- Fills the gap between a flat tie strap and an upright, so that one long bolt can clamp both hard.
- Along the bolt's axis, with the strap's face at 0, the upright's face stands at 83.9 mm.
- The bolt is M8 and is drawn up to 6 kN.
- The strap is 19 mm wide; the upright is a 25.4 mm square tube. Both have 9 mm holes.
- Outdoor use on a vehicle, with vibration.
- Two a year.

The clamp force passes straight through this piece, so it is a tube in compression. Steel tube of 16 mm outside diameter with a 3 mm wall has 122 mm² of section: 6 kN gives 49 MPa, far below the yield of S235.

The outside stays within the 19 mm strap. The 10 mm bore drops freely over the bolt, yet leaves a full ring to bear round the 9 mm holes.

The length is the gap itself, 83.9 mm, with both ends square so that the bolt is not bent. Stock tube needs only two saw cuts; turning it from bar would waste the core. It is zinc plated.

The part in build123d (millimetres):

```python
"""Tie spacer."""

import math
from build123d import *

X = Vector(1, 0, 0)
CUT = Mode.SUBTRACT


def tan(degrees):
    return math.tan(math.radians(degrees))


TUBE, INCH = 50.8, 25.4
HALF = TUBE / 2
PLATE_6 = 6.35
RAIL_Z = 930
NOSE_Y = -1500
NOSE_POST_Y = NOSE_Y + HALF
KNEE_Z = 1326
SLOPE = 38


def slope_y(z):
    """Where the middle of the sloping members passes a height."""
    return NOSE_POST_Y + (z - KNEE_Z) / tan(SLOPE)


BOX_CROSS_Y = -1080
UPRIGHT_TOP_Z = RAIL_Z + 23 * INCH  # the boom's uprights are bolted to the slopes here
UPRIGHT_Y = slope_y(UPRIGHT_TOP_Z)
BOX_Y = BOX_CROSS_Y - HALF - INCH
TIE_SPACER = (16, 3)


def rod(d, start, way, length, mode=Mode.ADD):
    add(Solid.make_cylinder(d / 2, length, Plane(start, z_dir=way)), mode=mode)


def bore(d, start, way, length):
    rod(d, start, way, length, CUT)


def tie_spacer_length():
    return BOX_Y - PLATE_6 - UPRIGHT_Y - INCH / 2


d, wall = TIE_SPACER
with BuildPart() as spacer:
    rod(d, (0, 0, 0), X, tie_spacer_length())
    bore(d - 2 * wall, (0, 0, 0), X, tie_spacer_length())

result = spacer.part
```
